An acoustic modem's transducer looks out through a round port in the nose of a survey submarine. The part to design surrounds it, fills the port and guards it from knocks.
- Seat: a flat metal face with six M5 threads on a 130 mm circle, centred on the transducer.
- Transducer: 46 mm in diameter, 15 mm high above the seat. It must not be touched or covered.
- Port: 168 mm across at its narrowest.
- The nose's outer surface lies 22 mm above the seat at the centre and about 17 mm at 80 mm to the sides. The part should come close to flush.
- It is screwed on from outside, after the transducer.
- Sea water and 300 m depth. Two a year.

Acetal suits this: it doesn't corrode against the metal seat, takes up little water and turns cleanly. At two a year, turning from bar needs no tooling.

The disc is 160 mm across, which leaves at least 3 mm all round in the port. It is 18 mm thick. That puts its rim 3 mm above the transducer, so a fender or rope meets the disc first. At its sides the nose has fallen to 17 mm, so a 2 mm chamfer on the outer edge keeps the step under about 1 mm.

The 48 mm bore clears the transducer by 1 mm, and its outer edge is chamfered by 1 mm. Six countersunk M5 screws hold the disc flat, with their heads out of the flow.

CAD program (FreeCAD, mm):

```python
"""Modem disc."""

import math
import FreeCAD as App
import Part
from FreeCAD import Vector

MODEM_D, MODEM_T, MODEM_CIRCLE = 160, 18, 130
THREAD = {3: (0.5, 3.4, 5.5), 4: (0.7, 4.5, 7), 5: (0.8, 5.5, 8.5), 6: (1, 6.6, 10), 8: (1.25, 9, 13), 10: (1.5, 11, 16), 12: (1.75, 13.5, 18), 16: (2, 17.5, 24), 24: (3, 26, 36)}
SUNK_HEAD = 2.24  # ISO 10642, times the thread


def polar(r, angle):
    return r * math.sin(math.radians(angle)), r * math.cos(math.radians(angle))


def circle(d, count, start=0):
    return [polar(d / 2, start + 360 * k / count) for k in range(count)]


def tops(points, z):
    return [Vector(x, y, z) for x, y in points]


def eased(points, size=0.5):
    """A closed (r, z) profile, counter-clockwise, with its outside corners chamfered; a third number sets a corner's own chamfer."""
    out = []
    for before, (r, z, *own), after in zip([points[-1], *points], points, [*points[1:], points[0]]):
        a, b = [(Vector(p[0], p[1], 0) - Vector(r, z, 0)).normalize() for p in (before, after)]
        c = own[0] if own else size
        sharp = r > 0 and c > 0 and b.cross(a).z > 0.99
        out += [(r + way.x * c, z + way.y * c) for way in (a, b)] if sharp else [(r, z)]
    return out


def section(profile):
    points = [Vector(r, 0, z) for r, z in profile]
    return Part.Face(Part.makePolygon(points + points[:1]))


def cutter(*wall):
    """A hole's room, from the (radius, z) points of its wall; its mouth is on z = 0."""
    return section([(0, 1), *wall]).revolve(Vector(0, 0, 0), Vector(0, 0, 1), 360)


def sunk(m, depth, d=None):
    hole, head = (d or THREAD[m][1]) / 2, SUNK_HEAD * m / 2
    return cutter((head + 1, 1), (hole, hole - head), (hole, -depth - 1), (0, -depth - 1))


def holes(shape, tool, places):
    return shape.cut([tool.translated(place) for place in places])


profile = eased([(24, 0), (MODEM_D / 2, 0), (MODEM_D / 2, MODEM_T, 2), (24, MODEM_T, 1)])
disc = section(profile).revolve(Vector(0, 0, 0), Vector(0, 0, 1), 360)
disc = holes(disc, sunk(5, MODEM_T), tops(circle(MODEM_CIRCLE, 6), MODEM_T))

result = disc
Part.show(result)
```
